Design the rear closure of a ball screw bearing unit, made 3,000 times a year. It must hold two bearings without play against 1,900 N of thrust, and carry a 12 x 20 x 4 mm lip seal against dust. Take the housing's rear face as datum. The outer ring lies 2.0 to 2.5 mm below it, varying from pair to pair, in a 26 H6 bore; only this ring, 21.5 mm inside, may be touched. The cage inside it lies 0.8 mm deeper. The turning inner ring is 15 mm across. A locknut, 19 mm over its corners, turns 5.5 mm behind the bearing and must clear the seal and its seat. The outer face may stand 4 mm above the datum, within an outline 42 mm square and 52 mm over corners. Four M3 x 6 countersunk screws on a 34 mm circle must enter the housing by 3 mm. They stand 25 degrees from four M4 cap screws on a 42 mm circle, whose 7 mm heads rest on the datum face.

The bearing's depth varies by 0.5 mm, so no fixed length can clamp every pair and keep the seam narrow. I turn the spigot 0.45 mm over its 2.2 mm length and grind it to the measured depth plus 0.1 to 0.2 mm. The 3.8 mm plate then never touches the housing, and all the screw force reaches the outer ring.

The spigot is 25.95 mm across, which centres the cover in the 26 mm bore. An 18 mm opening clears the inner ring by 1.5 mm all round. The seal seat is 5.2 mm deep from the outer face, so the 4 mm seal lies 1.2 mm below that face, clear of the nut.

The M3 heads sink 1 mm into 8.7 mm countersinks, which gives the 3 mm of entry. Holes of 8 mm pass the M4 heads through to the housing, so they don't press on the cover.

Turning from C45 bar suits the round seats. Flats and holes follow, then blackening.

CAD program (FreeCAD, mm):

```python
"""Cover, with z = 0 at the spigot's end, on the outer ring, and z pointing to the outer face.

Drawn as ground for a ring 2.0 mm deep: the datum, the housing's rear face, is then at z = 2.
"""

import math

import FreeCAD as App
import Part
from FreeCAD import Vector

PILOT_L = 17
BODY_L = 27
SQUARE = 42
CORNER_D = 52
BOLT_CIRCLE = 42
BOLT_ANGLE = 45
COUNTERBORE = 8  # right through the cover: ISO 4762 M4 heads bear on the housing
EDGE = 0.3
BEARING_D = 26  # seat H6
BEARING_W = 8  # at its largest: a matched pair is 15.5 to 16 wide (ISO 492)
FLANGE_T = 6
HOUSING_L = PILOT_L + FLANGE_T
SHOULDER_Z = 5
SEAL_D = 20
SEAL_LEAD = 0.5
STOP_D = 18  # opening in the shoulder that the seal is pressed home on
STOP_T = 0.8
GAP = 0.2
COVER_T = BODY_L - HOUSING_L - GAP
SPIGOT_Z = SHOULDER_Z + 2 * BEARING_W
COVER_L = BODY_L - SPIGOT_Z
SPIGOT_L = COVER_L - COVER_T
SPIGOT_D = BEARING_D - 0.05
SCREW_CIRCLE = 34
SCREW_ANGLE = BOLT_ANGLE + 25
SCREW_D = 3
SCREW_SINK = 1
SCREW_HEAD = 2.24 * SCREW_D
COUNTERSINK = SCREW_HEAD + 2 * SCREW_SINK
SCREW_HOLE = 3.4
COVER_SEAT_L = COVER_L - STOP_T


def rim(part, diameter, z):
    """The circular edge of this diameter at this height."""
    circles = [e for e in part.Edges if isinstance(e.Curve, Part.Circle) and abs(e.CenterOfMass.z - z) < 0.01]
    return [e for e in circles if abs(2 * e.Curve.Radius - diameter) < 0.01]


def flange(z, thickness):
    """The square plate with turned corners that housing and cover share."""
    plate = Part.makeBox(SQUARE, SQUARE, thickness, Vector(-SQUARE / 2, -SQUARE / 2, z))
    plate = plate.common(Part.makeCylinder(CORNER_D / 2, thickness, Vector(0, 0, z)))
    return plate.makeChamfer(EDGE, [e for e in plate.Edges if e.BoundBox.ZLength < thickness / 2])


def polar(diameter, start, z):
    """Four points evenly spaced on a circle at this height."""
    angles = [math.radians(start + 90 * i) for i in range(4)]
    return [Vector(diameter / 2 * math.cos(a), diameter / 2 * math.sin(a), z) for a in angles]


cover = Part.makeCylinder(SPIGOT_D / 2, SPIGOT_L)
cover = cover.fuse(flange(SPIGOT_L, COVER_T)).removeSplitter()

cover = cover.cut(Part.makeCylinder(STOP_D / 2, COVER_L + 2, Vector(0, 0, -1)))
cover = cover.cut(Part.makeCylinder(SEAL_D / 2, COVER_SEAT_L + 1, Vector(0, 0, STOP_T)))
for point in polar(BOLT_CIRCLE, BOLT_ANGLE, -1):
    cover = cover.cut(Part.makeCylinder(COUNTERBORE / 2, COVER_L + 2, point))
for point in polar(SCREW_CIRCLE, SCREW_ANGLE, -1):
    cover = cover.cut(Part.makeCylinder(SCREW_HOLE / 2, COVER_L + 2, point))
sink = (COUNTERSINK - SCREW_HOLE) / 2
for point in polar(SCREW_CIRCLE, SCREW_ANGLE, COVER_L - sink):
    cover = cover.cut(Part.makeCone(SCREW_HOLE / 2, COUNTERSINK / 2, sink, point))

cover = cover.makeChamfer(EDGE, rim(cover, SPIGOT_D, 0))
cover = cover.makeChamfer(SEAL_LEAD, rim(cover, SEAL_D, COVER_L))

result = cover
Part.show(result)
```
